A small rocking selector steers the closing pusher from one source to the other. It sits inside the frame and the pusher outside, so this pin has to carry the movement through the frame's cheek.

Distances start at the outer face of the selector's ear, which is 2 mm thick with a 4 mm hole; the pin is fixed there. The cheek lies between 10.5 and 13 mm and has a straight slot 6.5 mm wide. The pin moves in it on an arc of 27.5 mm radius, through 20°, and strays 0.4 mm from the slot's middle line. A steering link, 2 mm thick with a 4 mm hole, turns on the pin between 21.5 and 23.5 mm and is fitted last.

The selection solenoid pulls with an estimated 90 N as it seats, at 13 mm from the pivot. The link then stands at 56° to the pin's arm, which leaves it a lever of 27.5 x sin 56° = 22.8 mm, so the pin sees 90 x 13 / 22.8 = 51 N. Make 10,000 a year.

The load is small but acts far out: 51 N at 22.5 mm makes 1.15 N m at the ear. In the 4 mm tenon that is about 183 MPa, which cold-headed C10C carries. The link bears on the journal with only 51 / (3.85 x 2) = 6.6 MPa, so I leave the pin unhardened and zinc plate it.

Most of the length is a 5 mm collar, 21.4 mm long. It bends by less than 0.05 mm under the load, and its end sets the link's place outside the cheek. It can't be much thicker: the slot leaves 0.75 mm on each side, and the arc uses 0.4 of that.

Beyond the collar, a 3.85 mm journal carries the link. A rolled groove at 23.6 mm takes a clip, so the link can be fitted once the pin stands through the slot, with 0.2 mm of end play. At the other end the tenon is riveted over in the ear.

The model, in build123d:

```python
"""Selector pin."""

from build123d import *

STEER_X = 112.5
PIN = 5
SMALL_PIN = 4
TENON = 4
RIVET_HEAD = 0.7
RUN4 = SMALL_PIN - 0.15
THIN = 2
SELECTOR_EAR_X = 89


def outline(*corners):
    """A polygon; a third number rounds that corner."""
    points = [c[:2] for c in corners]
    if sum(a[0] * b[1] - a[1] * b[0] for a, b in zip(points, points[1:] + points[:1])) < 0:
        points.reverse()
    with BuildSketch() as s:
        Polygon(*points, align=None)
        for a, b, radius in (c for c in corners if len(c) == 3):
            fillet(s.vertices().sort_by_distance((a, b, 0))[0], radius)
    return s.sketch


ADD = Mode.ADD


def revolve_z(*profile, mode=ADD):
    """The profile is in (radius, height)."""
    revolve(outline(*profile).moved(Plane.XZ.location).faces(), Axis.Z, mode=mode)


def tenon(diameter, grip):
    """Passes through a plate under the shoulder at z = 0, and is riveted over."""
    head = diameter / 2 + 0.8
    return [(0, -grip - RIVET_HEAD), (head - 0.2, -grip - RIVET_HEAD), (head, -grip), (diameter / 2, -grip), (diameter / 2, 0)]


def clip_groove(diameter, at):
    """The groove for a DIN 6799 clip, as part of a pin's profile."""
    root, wide = CLIP_GROOVES[round(diameter)]
    return [(diameter / 2, at), (root / 2, at), (root / 2, at + wide), (diameter / 2, at + wide)]


def pin_end(diameter, at):
    return [(diameter / 2, at - 0.3), (diameter / 2 - 0.3, at), (0, at)]


def collar(diameter, long, then):
    return [(diameter / 2, 0), (diameter / 2, long), (then / 2, long)]


def round_piece(*profile):
    with BuildPart() as p:
        revolve_z(*profile)
    return p.part


CLIP_GROOVES = {3: (2.3, 0.65), 4: (3.2, 0.65), 5: (4, 0.75), 10: (8, 1.05)}  # root and width, by shaft
STEER_FACE = STEER_X + THIN / 2 + 0.1
EAR_BACK = SELECTOR_EAR_X + THIN / 2

groove = STEER_FACE - EAR_BACK

result = round_piece(*tenon(TENON, THIN), *collar(PIN, groove - THIN - 0.2, RUN4), *clip_groove(RUN4, groove), *pin_end(RUN4, groove + 1.8))
```
